Please design the circuit board of a passive adapter that joins a PCIe x4 slot to a U.2 drive, generation 4, 2.1 A at 12 V.

D runs from the board's bracket end, H up from the finger edge (mm).

- Slot: 1.57 thick; 2 x 32 contacts at 1.0; edge D 45 to 79.3, clear to H 12.75; key 1.9 wide, 8.4 deep, at D 57.15; 20° lead-in.
- Bracket: M3 threads in seats underneath, D 6.2, H 8.4 and 64.9.
- Receptacle: 1.65 pegs at D 44.5, H 46.9 and 84.9; forks 1.8 x 0.3, long side along D, at D 46.85, H 43.9 and 87.9.
- Drive, lying on top: D 50 to 150.45, centred on H 61.1; M3 holes at D 64 and 140.6, H 30.24 and 91.96, up to 1 off along D; 200 g, air-cooled.
- Lamp header: 0.64 square pins at H 89, D 15.26 and 17.8.

Plugging pushes 59 N toward the bracket. Indoors, 30,000 a year.

Fast pairs need ground close beneath them, so this is four-layer FR4, etched, plated and routed. Pairs run outside over ground, and 12 V takes an island on the third layer.

The drive sets the outline: 151.3 mm long, 0.85 mm past its back, and 96 mm high, level with its upper side. Its screws pass through 5.8 x 3.8 mm slots, which give 1.4 mm of play each way along D, so the plug can seat before they are tightened. A 41 x 54 mm window lets air reach the drive's underside.

The lower bracket thread lies below the H 12.75 shoulder, so a tab 15 mm long reaches down to H 4.5 to take its 3.2 mm hole. A second tab stands just ahead of the card edge.

Peg holes of 1.78 mm locate the receptacle within 0.07 mm. The forks get 1.9 x 0.8 mm slots, with room for solder beside the blade.

The part in OpenSCAD (millimetres):

```openscad
// Board: y is the brief's D, x is its H with a minus sign, and the underside lies on z = 0, the drive's side up.

$fn = 96;
eps = 0.1;

BOARD_T = 1.57;
BOARD_H = 96;
BOARD_L = 151.3;
ROUTER_R = 0.5;
SHOULDER_X = -12.75;
GUARD_X = -4.5;
FRONT_GUARD_L = 15;
MID_GUARD_Y = [33.35, 41.35];
TONGUE_Y = [45, 79.3];
TONGUE_CHAMFER = 0.5;
KEY_Y = 57.15;
KEY_W = 1.9;
KEY_DEPTH = 8.4;
BEVEL_ANGLE = 20;
BEVEL_DEPTH = 1.3;
DRIVE_X = -61.1;  // middle of the drive's plug end
DRIVE_Y = 50;
DRIVE_HOLES_ACROSS = 61.72;
DRIVE_HOLES_ALONG = [14, 90.6];
SLOT_L = 5.8;  // an M3 screw has 1.4 of play each way along, 0.4 across
SLOT_W = 3.8;
SLOTS = [for (side = [-1, 1], y = DRIVE_HOLES_ALONG) [DRIVE_X + side * DRIVE_HOLES_ACROSS / 2, DRIVE_Y + y]];
WINDOW_W = 41;
WINDOW_L = 54;
WINDOW_Y = 104.3;
SCREWS_X = [-64.9, -8.4];  // bracket screws
SCREW_Y = 6.2;
SCREW_HOLE_D = 3.2;
HEADER_X = -89;  // two-pin header for a case lamp
HEADER_Y = 17.8;
HEADER_PITCH = 2.54;
HEADER_HOLE_D = 1;
PLUG_OFFSET = 4.8;
PEG_SETBACK = 5.5;
SOCKET_X = DRIVE_X - PLUG_OFFSET;
SOCKET_Y = DRIVE_Y - PEG_SETBACK;
PEG_X = 19;
PEG_HOLE_D = 1.78;
LOCK_X = 22;
LOCK_Y = 2.35;
LOCK_SLOT = [0.8, 1.9];

// Points of an arc about c, from angle a to angle b.
function arc(c, r, a, b) =
    let (n = ceil($fn * abs(b - a) / 360))
    [for (i = [0 : n]) let (t = a + (b - a) * i / n) c + r * [cos(t), sin(t)]];

// Slot along y, length over its round ends.
module slot(length, width) {
    hull()
        for (side = [-1, 1])
            translate([0, side * (length - width) / 2])
                circle(d = width);
}

module outline() {
    gap_r = (TONGUE_Y[0] - MID_GUARD_Y[1]) / 2;
    polygon([
        [-BOARD_H, 0],
        [GUARD_X, 0],
        [GUARD_X, FRONT_GUARD_L],
        each arc([SHOULDER_X + ROUTER_R, FRONT_GUARD_L + ROUTER_R], ROUTER_R, 270, 180),
        each arc([SHOULDER_X + ROUTER_R, MID_GUARD_Y[0] - ROUTER_R], ROUTER_R, 180, 90),
        [GUARD_X, MID_GUARD_Y[0]],
        [GUARD_X, MID_GUARD_Y[1]],
        each arc([SHOULDER_X + gap_r, MID_GUARD_Y[1] + gap_r], gap_r, 270, 90),
        // tongue with its key
        [-TONGUE_CHAMFER, TONGUE_Y[0]],
        [0, TONGUE_Y[0] + TONGUE_CHAMFER],
        [0, KEY_Y - KEY_W / 2 - TONGUE_CHAMFER],
        [-TONGUE_CHAMFER, KEY_Y - KEY_W / 2],
        each arc([-KEY_DEPTH + KEY_W / 2, KEY_Y], KEY_W / 2, 270, 90),
        [-TONGUE_CHAMFER, KEY_Y + KEY_W / 2],
        [0, KEY_Y + KEY_W / 2 + TONGUE_CHAMFER],
        [0, TONGUE_Y[1] - TONGUE_CHAMFER],
        [-TONGUE_CHAMFER, TONGUE_Y[1]],
        each arc([SHOULDER_X + ROUTER_R, TONGUE_Y[1] + ROUTER_R], ROUTER_R, 270, 180),
        [SHOULDER_X, BOARD_L],
        [-BOARD_H, BOARD_L]
    ]);
}

module window() {
    translate([DRIVE_X, WINDOW_Y])
        offset(r = ROUTER_R)
            offset(delta = -ROUTER_R)
                square([WINDOW_W, WINDOW_L], center = true);
}

// The board as routed, with its window and the drive's slots.
module board() {
    linear_extrude(BOARD_T)
        difference() {
            outline();
            window();
            for (p = SLOTS)
                translate(p) slot(SLOT_L, SLOT_W);
            for (x = SCREWS_X)
                translate([x, SCREW_Y]) circle(d = SCREW_HOLE_D);
            for (n = [0, 1])
                translate([HEADER_X, HEADER_Y - n * HEADER_PITCH]) circle(d = HEADER_HOLE_D);
            for (x = [-PEG_X, PEG_X])
                translate([SOCKET_X + x, SOCKET_Y]) circle(d = PEG_HOLE_D);
            for (x = [-LOCK_X, LOCK_X])
                translate([SOCKET_X + x, SOCKET_Y + LOCK_Y]) slot(LOCK_SLOT[1], LOCK_SLOT[0]);
        }
}

// lead-in bevel on the underside of the tongue
module bevel() {
    rise = BEVEL_DEPTH * tan(BEVEL_ANGLE);
    over = eps * tan(BEVEL_ANGLE);
    translate([0, BOARD_L + eps, 0])
        rotate([90, 0, 0])
            linear_extrude(BOARD_L + 2 * eps)
                polygon([[-BEVEL_DEPTH - eps, -over], [eps, -over], [eps, rise + over]]);
}

difference() {
    board();
    // lead-in bevel on both faces of the tongue
    bevel();
    translate([0, 0, BOARD_T]) mirror([0, 0, 1]) bevel();
}
```
